The canister of a pool vacuum turns onto its power unit. We need the thumb latch that stops it turning back, 50,000 a year, for wet and sandy use.

Measure from the pivot pin's axis, forward toward the canister.

- Pin: 2 mm, across a slot in the housing 14.4 mm wide, which runs from 8 mm behind to the housing's front edge, 3 mm ahead. It is open there, and the canister begins.
- Canister notch: 8.4 mm wide, 14.5 to 20 mm ahead, open at the front; floor 0.65 mm and rim 2.65 mm above the pin. The canister can float 0.3 mm lengthwise.
- Spring: 5 mm outside, 3.8 mm inside, 4.8 mm behind; its top is 4 mm above the pin and pushes up with about 7 N.
- With the canister off, two housing ribs hold the latch against the spring. Their front faces are 2.75 mm behind the pin, their tops there 11.1 mm below it, 5.0 to 6.7 mm off centre.

The housing stops the travel at 10 degrees, by two cheeks under the button, 7.2 to 9.7 mm off centre. They end 6 mm behind the pin, where their tops are 3 mm above it. A thumb may press with 50 N.

A rocker suits this layout: pressing behind the pin lifts a hook ahead of it. Acetal slides well on the steel pin and is moulded in one piece.

The hook is 8 mm wide in the 8.4 mm notch, so its sides stop the canister's turn. It stands 0.8 mm clear of the notch's rear wall, more than the canister's 0.3 mm of float, so it never carries the lengthwise load. At 10 degrees it rises about 2.7 mm (15.3 × sin 10°), enough to clear a rim that is 2 mm above the floor.

The round button is 28 mm across and reaches 8.5 mm behind the pin, with 36 small flutes for grip. Two ears on a 2.2 mm bore carry it; 50 N from the thumb alone is about 6 MPa on them. They run on as legs to 13 mm below the pin, where they meet the ribs. A tapered peg centres the spring.

The hook's top is 7.3 mm above the pin and that of the spring's seat 7.6 mm, so that both run into the button. Its hollow underside is up to 7.0 mm above the pin over the hook and 7.4 mm over the seat. Tops at 6.8 and 7.3 mm would stop up to 0.2 and 0.1 mm short of it, and leave two slits that no mould can form.

CAD program (CadQuery, mm):

```python
"""Latch. A rocker; its origin is on the pin."""

import math
import cadquery as cq

LATCH_X = -3
LATCH_PIN_D = 2
LATCH_R, LATCH_OFFSET, LATCH_UNDER, LATCH_W, LATCH_FLUTES = 14, 5.5, 4, 14, 36
CATCH_X = 11.5
HOOK_W = 8
HOOK_PLAY = 0.8
LEG_L = 13
SPRING_X = -7.8
SPRING_D = 5


def pad(center, length, width, height, draft):
    """A drafted block that stands on a plane and narrows as it rises."""
    lean = abs(height) * math.tan(math.radians(draft))
    return (
        cq.Workplane("XY", origin=center)
        .rect(length, width)
        .workplane(offset=height)
        .rect(length - 2 * lean, width - 2 * lean)
        .loft(ruled=True)
    )


top, hook = LATCH_UNDER + 6, CATCH_X - LATCH_X + HOOK_PLAY

latch = (
    cq.Workplane("YZ", origin=(LATCH_OFFSET, 0, 0))
    .moveTo(LATCH_R - 2, LATCH_UNDER)
    .lineTo(LATCH_R, LATCH_UNDER)
    .lineTo(LATCH_R - 0.3, top - 2.8)
    .lineTo(LATCH_R - 1.5, top - 1.8)
    .threePointArc((7, top - 0.5), (1.5, top))
    .lineTo(0, top)
    .lineTo(0, top - 2)
    .lineTo(1.5, top - 2)
    .threePointArc((6.5, top - 2.4), (LATCH_R - 2.2, top - 3.5))
    .close()
    .revolve(360, (0, 0), (0, 1))
)
flutes = (
    cq.Workplane("XY", origin=(LATCH_OFFSET, 0, LATCH_UNDER))
    .polarArray(LATCH_R + 0.15, 180 / LATCH_FLUTES, 360, LATCH_FLUTES)
    .eachpoint(cq.Solid.makeCone(0.5, 0.75, 5), useLocalCoordinates=True)
)
latch = latch.cut(flutes)

# Ears with legs, hook with its lead-in, and spring seat; all run up into the button, without a slit under it
for side in (-1, 1):
    ear = (
        cq.Workplane("XZ")
        .polyline([(-3.3, top - 2.6), (-3.1, 0), (-2.3, -LEG_L), (0.1, -LEG_L), (2.5, -2), (2.6, 0), (2.9, top - 1.6)])
        .close()
        .extrude(LATCH_W, both=True)
        .intersect(pad((0, side * (LATCH_W / 2 - 1.1), top), 10, 2.4, -top - LEG_L, 0.6))
    )
    latch = latch.union(ear)
latch = latch.cut(cq.Workplane("XZ").circle((LATCH_PIN_D + 0.2) / 2).extrude(10, both=True))

latch = latch.union(pad((hook + 1.45, 0, LATCH_UNDER + 3.3), 3.1, HOOK_W, -LATCH_UNDER - 2.6, 1))
lead_in = (
    cq.Workplane("XZ")
    .polyline([(hook + 1.1, 0.6), (hook + 3.1, 0.6), (hook + 3.1, 2.3)])
    .close()
    .extrude(HOOK_W, both=True)
)
latch = latch.cut(lead_in)

spring_seat = (
    cq.Workplane("XZ", origin=(SPRING_X - LATCH_X, 0, LATCH_UNDER))
    .polyline([(0, -6), (1, -6), (1.7, 0), ((SPRING_D + 0.2) / 2, 0), ((SPRING_D + 0.4) / 2, 3.6), (0, 3.6)])
    .close()
    .revolve(360, (0, 0), (0, 1))
)
latch = latch.union(spring_seat)

result = latch
```
